We need the floor plate of a driverless truck's drive bay, 120 a year. x runs right from the centreline, y rearward. It is framed by a curved nose plate (inner radius 992 about 0, 1012), side walls at x ±390 behind y 310, and a cross wall at y 450. Outside x ±92 a plastic cover's rim hangs just inside the nose plate and at x ±380; leave it free. The steered drive unit drops in at (-205, 285). Below its flange it sweeps a 138 mm radius; M12 bolts hold it at (-105, 150), (-35, 405), (-330, 405) and (-330, 165), and its wheel pushes up with 10 kN. The tiller's turret has a 66 mm spigot at (0, 95) and M8 screws on a 41 mm radius at 60, 120, 210 and 330°. Cable bundles, 25 mm thick, pass at (32, 415) and (110, 225). Dusty, indoors.

The drive unit's flange lies on top of this plate, so its wheel tries to lift it off, and the four M12 threads carry about 2.5 kN each in tension. That settles a 15 mm plate: the threads are 15 mm deep and need no nuts below. S235 is enough and welds easily to the walls.

It is laser cut in one outline, then tapped. The 304 mm opening leaves 14 mm round the turning gearbox, and 13 mm of plate still stands between it and the cross wall. In front only a tongue, 176 mm wide, reaches the nose plate. Beside it the edge steps back through (200, 57) and (325, 92), and the sides stop at x ±370, so the cover's rim can hang past. Behind y 312 the plate widens to ±390 to meet the side walls. The turret's hole is 66.3 mm, and both cable holes are 32 mm to take rubber grommets.

The model, in OpenSCAD:

```openscad
// Deck.

$fn = 96;

BODY_X = 400;  // half the width
NOSE_Y = 12;
NOSE_R = 1000;
SKIRT_T = 8;
HUMP_DECK_X = 88;
WALL_T = 10;
BAY_X = BODY_X - WALL_T;
SIDE_Y0 = 310;
BULKHEAD_Y = 450;
DECK_T = 15;
DECK_X = 370;
DECK_HOLE = 304;
DECK_CABLES = [[32, 415], [110, 225]];
DECK_CABLE_D = 32;
DRIVE_X = -205;
DRIVE_Y = 285;
DRIVE_BOLTS = [[100, -135], [170, 120], [-125, 120], [-125, -120]];
TURRET_Y = 95;
HOUSING_SPIGOT = 66;
HOUSING_SCREW_R = 41;
HOUSING_SCREW_ANGLES = [60, 120, 210, 330];

// Corners of the right half, then those of the left half on the way back.
function both(half) = concat(
    half,
    [for (i = [len(half) - 1 : -1 : 0]) [-half[i][0], half[i][1]]]
);

module deck_plan() {
    intersection() {
        polygon(both([
            [HUMP_DECK_X, 0],
            [HUMP_DECK_X, 42],
            [200, 57],
            [325, 92],
            [DECK_X, 145],
            [DECK_X, SIDE_Y0 + 2],
            [BAY_X, SIDE_Y0 + 2],
            [BAY_X, BULKHEAD_Y]
        ]));
        // The front edge follows the inside of the skirt's nose.
        translate([0, NOSE_Y + NOSE_R])
            circle(r = NOSE_R - SKIRT_T, $fn = 720);
    }
}

module drive_holes() {
    translate([DRIVE_X, DRIVE_Y]) {
        circle(d = DECK_HOLE, $fn = 360);
        for (p = DRIVE_BOLTS)
            translate(p) circle(d = 12);
    }
}

module housing_holes() {
    translate([0, TURRET_Y]) {
        circle(d = HOUSING_SPIGOT + 0.3);
        for (angle = HOUSING_SCREW_ANGLES)
            rotate(angle) translate([HOUSING_SCREW_R, 0]) circle(d = 8);
    }
}

module cable_holes() {
    for (p = DECK_CABLES)
        translate(p) circle(d = DECK_CABLE_D);
}

module deck() {
    translate([0, 0, -DECK_T])
        linear_extrude(height = DECK_T)
            difference() {
                deck_plan();
                drive_holes();
                housing_holes();
                cable_holes();
            }
}

deck();
```
